Insects like to nest in the airspeed probe on our drone's nose, so it needs a plug whenever the aircraft is on the ground. The probe is a 6 mm tube, 70 mm long, with a straight 1.6 mm bore open at the front. The plug must stay in while the aircraft is carried, yet come out with one finger, in gloves: 2 to 8 N. It must leave nothing behind in the bore and survive years of rain. We need 50 a year.

Anything soft could shed pieces in a 1.6 mm bore, so I bend the plug from one length of 1.2 mm stainless wire. It needs no second part for the grip.

A straight wire would fall out, having 0.4 mm of play. The 36 mm stem is therefore bowed in its middle. Fitted, the bore holds the bow to 2.6 degrees; the wire is bent 2 degrees further when free. Pressing it back takes about 7 N at the middle, and as much again in all at the ends. With friction of 0.3 on 14 N, it holds with about 4 N. The wire must be spring-hard: the bow bends it with about 350 MPa, and soft stainless wire yields at some 210.

Some 34 mm of the stem goes in. In front, a tight knee turns the wire into a ring of 12 mm radius, wide enough for a gloved finger. The ring closes through 320 degrees.

Both ends of the wire are rounded to a radius of 0.4 mm. Cut square, the inner one, pressed on the bore with over 3 N, could scrape metal off and leave it there, and the outer one could cut a glove.

A bare ring wouldn't remind the crew to draw the plug, and a plug left in takes away the airspeed in flight. So a red polyester streamer marked "remove before flight", 100 mm long so that it can't reach a propeller, is sewn round the ring's wire. Glue keeps it from slipping off the ring's open end.

CAD program (FreeCAD, mm):

```python
"""Probe plug."""

import math
import FreeCAD as App
import Part
from FreeCAD import Vector

PLUG_WIRE, PLUG_STEM, PLUG_EYE, PROBE_BORE = 1.2, 36, 12, 1.6
PLUG_BOW = 2.6
PLUG_BOW_R = 20
PLUG_TURN, PLUG_KNEE, PLUG_WRAP = 70, 2.5, 320
PLUG_ROUND = 0.4  # on both ends of the wire, so that they neither scrape the bore nor cut a glove
PLUG_TILT = math.radians(PLUG_BOW / 2)
PLUG_LEG = PLUG_STEM / 2 - PLUG_BOW_R * PLUG_TILT
PLUG_TIP = Vector(PLUG_STEM - 2, 0, (PLUG_WIRE - PROBE_BORE) / 2)
PLUG_HEADING = Vector(-math.cos(PLUG_TILT), 0, math.sin(PLUG_TILT))


def turned(vector, angle):
    """The vector turned in the XZ plane, from +x towards +z."""
    return App.Rotation(Vector(0, -1, 0), angle).multVec(vector)


def bend(start, heading, radius, angle):
    """A tangent arc in the XZ plane, its end point and the heading there."""
    centre = start + turned(heading, math.copysign(90, angle)) * radius
    spoke = start - centre
    end = centre + turned(spoke, angle)
    arc = Part.Arc(start, centre + turned(spoke, angle / 2), end).toShape()
    return arc, end, turned(heading, angle)


point = PLUG_TIP + PLUG_HEADING * PLUG_LEG
path = [Part.LineSegment(PLUG_TIP, point).toShape()]
bow, point, heading = bend(point, PLUG_HEADING, PLUG_BOW_R, PLUG_BOW)
leg_end = point + heading * PLUG_LEG
path += [bow, Part.LineSegment(point, leg_end).toShape()]
knee, point, heading = bend(leg_end, heading, PLUG_KNEE, -PLUG_TURN)
eye, point, heading = bend(point, heading, PLUG_EYE, PLUG_WRAP)  # the red streamer is sewn and glued round this ring
path += [knee, eye]

profile = Part.Wire(Part.makeCircle(PLUG_WIRE / 2, PLUG_TIP, PLUG_HEADING))
plug = Part.Wire(path).makePipeShell([profile], True, False)
ends = [e for f in plug.Faces if isinstance(f.Surface, Part.Plane) for e in f.Edges]
plug = plug.makeFillet(PLUG_ROUND, ends)

result = plug
Part.show(result)
```
